Each knee of a toy robot is joined by two of these pins, one from either side, pushed in by a child's thumb and removable again. Measured inward from the shin's outer face, a flat disc 21 mm across, the pin passes a 6 mm hole through 4.85 mm of shin, a gap of 0.15 mm and 4 mm of thigh, and must hold behind the thigh at 9 mm, where the space is open. The knee doesn't turn, but rough play puts about 30 N across the pin. It also has to cover the hole neatly. The robot lives indoors, and 200,000 pins are needed a year.

A pin that snaps in by hand and comes out again has to bend often without cracking, so I mould it in acetal. The shank is 6.05 mm across, a snug 0.05 mm over the hole.

A 1.4 mm slit and a 3.5 mm bore split the shank into two prongs along its whole length. Each ends in a barb that stands 0.375 mm beyond the hole's edge. The barb is round and 3.9 mm wide, so its corners pass only when the prong has moved in 0.48 mm. At the root, the prong's outer fibre lies 1.27 mm from its neutral axis. Long prongs keep the strain low: 3 x 0.48 x 1.27 / 9.45² = 2.0 %. The barb's holding side is a 45 degree ramp, not a square step, so the pin lets go when its head is prised up. Nothing would get under a plain head, which lies flat on the shin with only 0.1 mm of play. So the underside of its rim has a notch for a small screwdriver, 4 mm wide, 2 mm deep and 0.6 mm high, in line with a prong, so that the prong's slide can form it. Above the blade's tip, 1.2 mm of rim is left.

Even split, the shank keeps about 17 mm² where shin meets thigh, and 30 N there is only 2 MPa.

The head is a ringed disc 20.1 mm across and 2.4 mm high. It nearly fills the flat face and hides the hole. The mould needs a slide for each prong.

CAD program (build123d, mm):

```python
"""Knee pin. Passes through shin and thigh, and snaps behind the thigh's boss; its ramps let it be prised out by the notch under its rim. The prongs bend over their whole length, by 2.0 %."""

import math
from build123d import *

DRAFT = 1.5
TIGHT = 0.05
BARB = 0.35
KNEE_PIN = 6
KNEE_HALF = 17.5
THIGH = ([(2, 170, 3), (-25, 160, 14), (-39, 140, 6), (-40, 127, 3), (-51, 123, 5), (-49, 108.5, 5), (-30, 111, 6), (6, 115, 14), (25, 131, 8), (18, 154, 8)],
         (9, None, 1), (12.5, 2.2, 0.8))


def lean(depth, degrees=DRAFT):
    return abs(depth) * math.tan(math.radians(degrees))


def inset(outline, by):
    """The outline with each side moved inward, and its roundings to match."""
    p = [Vector(q[0], q[1]) for q in outline]
    turn = math.copysign(1, sum(a.cross(b).Z for a, b in zip(p, p[1:] + p[:1])))
    out = []
    for i, q in enumerate(outline):
        a, b = (Vector(0, 0, turn).cross(v).normalized() for v in (p[i] - p[i - 1], p[(i + 1) % len(p)] - p[i]))
        moved = p[i] + (a + b) * (by / (1 + a.dot(b)))
        out.append((moved.X, moved.Y, *(r and max(r - by * a.cross(b).Z * turn / (1 + a.dot(b)), 0.3) for r in q[2:])))
    return out


def share(rounding, side):
    """The part of a side that a corner's rounding takes: half at most, and no sliver is left."""
    return rounding / side if rounding < 0.45 * side else 0.5


def shares(outline):
    return [tuple(share(q[2], math.dist(q[:2], o[:2])) if len(q) > 2 else 0 for o in (outline[i - 1], outline[(i + 1) % len(outline)])) for i, q in enumerate(outline)]


def spans(points, cuts, closed=True):
    """Control points of the lines and corner curves along a polygon."""
    out = []
    for i, (p, (before, after)) in enumerate(zip(points, cuts)):
        k = (i + 1) % len(points)
        start = p + (points[k] - p) * after
        if before and after:
            out.append([p + (points[i - 1] - p) * before, p, start])
        if (closed or k) and after + cuts[k][0] < 0.999:
            out.append([start, points[k] + (p - points[k]) * cuts[k][0]])
    return out


def patched(rings, cuts, rounds):
    """A solid through rings of points, with rounded corners along and between the rings."""
    faces, columns = [], list(zip(*(spans(ring, cuts) for ring in rings)))
    for column in columns:
        rails = [spans(list(rail), rounds, closed=False) for rail in zip(*column)]
        for net in zip(*rails):
            corners = [net[0][0], net[0][-1], net[-1][-1], net[-1][0]]
            flat = len(net) == len(net[0]) == 2 and abs((corners[1] - corners[0]).cross(corners[2] - corners[0]).normalized().dot(corners[3] - corners[0])) < 1e-9
            faces.append(Face(Wire.make_polygon(corners)) if flat else Face.make_bezier_surface([list(rail) for rail in net]))
    for end in (0, -1):
        faces.append(Face(Wire([Edge.make_bezier(*c[end]) if len(c[end]) > 2 else Edge.make_line(*c[end]) for c in columns])))
    return Solid(Shell(faces))


def slab(outline, z0, z1, draft=DRAFT):
    """The outline on z0, drawn to z1 and narrowing on the way."""
    rings = [[Vector(q[0], q[1], z) for q in shape] for z, shape in ((z0, outline), (z1, inset(outline, math.copysign(lean(z1 - z0, abs(draft)), draft))))]
    return patched(rings, shares(outline), [(0, 0), (0, 0)])


def oblong(x, y, width, height, rounding=0.0):
    return [(x + i * width / 2, y + j * height / 2, rounding) for i, j in ((-1, -1), (1, -1), (1, 1), (-1, 1))]


def post(at, d, z0, z1, draft=1.0):
    """A round post or hole of diameter d on z0, narrowing toward z1."""
    base, height = Plane((*at, z0), x_dir=(0.6, 0.8, 0), z_dir=(0, 0, z1 - z0)), abs(z1 - z0)
    return Solid.make_cone(d / 2, d / 2 - height * math.tan(math.radians(draft)), height, base) if draft else Solid.make_cylinder(d / 2, height, base)


def turned(profile, at=Plane.XY):
    """A profile of (radius, height, rounding) turned about the plane's normal."""
    points = [at.from_local_coords((0, -q[0], q[1])) for q in profile]
    edges = [Edge.make_bezier(*s) if len(s) > 2 else Edge.make_line(*s) for s in spans(points, shares(profile))]
    return Solid.revolve(Face(Wire(edges)), 360, Axis(at.origin, at.z_dir))


def cut(*shapes):
    add(shapes, mode=Mode.SUBTRACT, clean=False)


def join(*shapes):
    add(shapes, clean=False)


r, end = (KNEE_PIN + TIGHT) / 2, THIGH[-1][0] - 4 - KNEE_HALF
barb = [(r, end - 0.1), (r + BARB, end - 0.1 - BARB), (r + BARB, end - 0.35 - BARB), (r - 0.3, end - 1.5)]
with BuildPart() as piece:
    join(turned([(0, 2.4), (4, 2.4), (4.8, 1.1), (7.2, 1.1), (7.6, 1.8), (9.4, 1.8), (10, 1), (10.05, 0), (r, 0), *barb, (0, end - 1.5)]))
    cut(*(slab(oblong(0, s * 1.65 * r, 4 * r, 2 * r), end - 2.5, end - 0.05, 0) - post((0, 0), 2 * r - 0.06, end, end - 3, 0) for s in (1, -1)))
    cut(slab(oblong(0, 0, 1.4, 4 * r), end - 2.5, 0, 0.6), post((0, 0), 3.5, end - 2.5, 0.6, 0.8))
    cut(slab(oblong(10.05, 0, 4, 4), -1, 0.6, 0))  # the screwdriver's notch under the rim, in line with a prong

result = piece.part
```
